A bushing's 20 mm rod plugs into this terminal inside the breaker, and a flexible copper link takes the 630 A on from its other face, 29 mm away. From the face that bears on a steel bracket, the rod reaches 18 mm in, may go 2 mm deeper and may lie 0.8 mm off the axis; a bought louvred contact band, 24 mm outside, lies between 3 and 16 mm deep; the nose of a plastic cap, 23.7 mm outside, reaches 2.5 mm in and keeps the band there; three M6 screws come through the bracket on a 23.5 mm radius, at 45, 135 and 270 degrees, and reach 14.5 mm in; and the 40 mm wide link is held by one M10 bolt, 20 mm above the axis, which also reaches 14.5 mm in. The joints must carry 20 kA for 4 s, the bracket's legs stand 70 mm apart beside the terminal, the box's floor lies 52 mm below the axis, and 3,000 terminals are made a year.

Everything here lies round or parallel to one axis, so the terminal is a disc turned from copper ETP, tapped from both faces and silver plated for its contact faces.

- Diameter: 60 mm. Outside the M6 threads 3.5 mm of copper remain, and the link finds a broad flat face.
- Band's seat: 24 mm bore, 16 mm deep, so the band lies between the step at its end and the cap's nose. A 0.5 mm chamfer leads it in.
- Rod's bore: 22 mm leaves 1 mm round the rod, more than its 0.8 mm of offset. It is 20 mm deep, so the rod can go its extra 2 mm. Behind it 9 mm stay solid.
- Threads: M6, 16 mm deep, and M10, 17 mm deep, both blind and both deeper than their screws reach. The M10 hole overlaps the band's seat in depth, but 3 mm of copper stand between them.

The model, in OpenSCAD:

```openscad
// Link terminal.

$fn = 96;
eps = 0.01;

PITCH = [[6, 1], [10, 1.5]];
TAP_DRILL = [[6, 5], [10, 8.5]];
TAP_ROOM = 2;
ROD_D = 20;
ROD_END = 140;  // inner end
CASE_X = 177;
CASE_END = 14;
CASE_IN = CASE_X - CASE_END;
TERMINAL_R = 30;
LINK_TERMINAL_X = -129;
BAND_FROM = 142;
BAND_T = 2;
TERMINAL_SCREWS = [for (a = [45, 135, 270]) polar(23.5, a)];
TERMINAL_THREAD = 16;
PLUG_BORE = ROD_D + 2;
PLUG_DEPTH = CASE_IN - ROD_END + 2;  // the rod may lie 2 deeper
BAND_SEAT = ROD_D + 2 * BAND_T;
LINK_BOLT = [0, 20];
LINK_THREAD = 17;
BRACKET_T = 5;
LINK_TERMINAL_L = CASE_IN - BRACKET_T + LINK_TERMINAL_X;
RIM_FILLET = 2;
SEAT_CHAMFER = 0.5;

function polar(radius, angle) = radius * [cos(angle), sin(angle)];

// Blind hole from z = 0 upward.
module drill(d, depth) {
    translate([0, 0, -eps])
        cylinder(d = d, h = depth + eps);
}

// Blind thread from z = 0 upward; the core hole goes on.
module tap(d, depth) {
    drill(d, depth);
    drill(lookup(d, TAP_DRILL), depth + TAP_ROOM * lookup(d, PITCH));
}

// Round bar with filleted rims.
module rounded_disc(r, length, fillet) {
    rotate_extrude()
        intersection() {
            offset(r = fillet) offset(delta = -fillet)
                translate([-r, 0]) square([2 * r, length]);
            square([r, length]);
        }
}

// The plug socket opens at z = 0, so far short of the box's end wall.
module terminal_blank(length, back) {
    difference() {
        rounded_disc(TERMINAL_R, length, RIM_FILLET);
        drill(PLUG_BORE, PLUG_DEPTH - back);
        drill(BAND_SEAT, CASE_IN - back - BAND_FROM);
        translate([0, 0, -eps])
            cylinder(r1 = BAND_SEAT / 2 + SEAT_CHAMFER + eps, r2 = BAND_SEAT / 2,
                     h = SEAT_CHAMFER + eps);
    }
}

module terminal() {
    difference() {
        terminal_blank(LINK_TERMINAL_L, BRACKET_T);
        for (p = TERMINAL_SCREWS)
            translate(p) tap(6, TERMINAL_THREAD);
        translate([LINK_BOLT.x, LINK_BOLT.y, LINK_TERMINAL_L])
            mirror([0, 0, 1]) tap(10, LINK_THREAD);
    }
}

terminal();
```
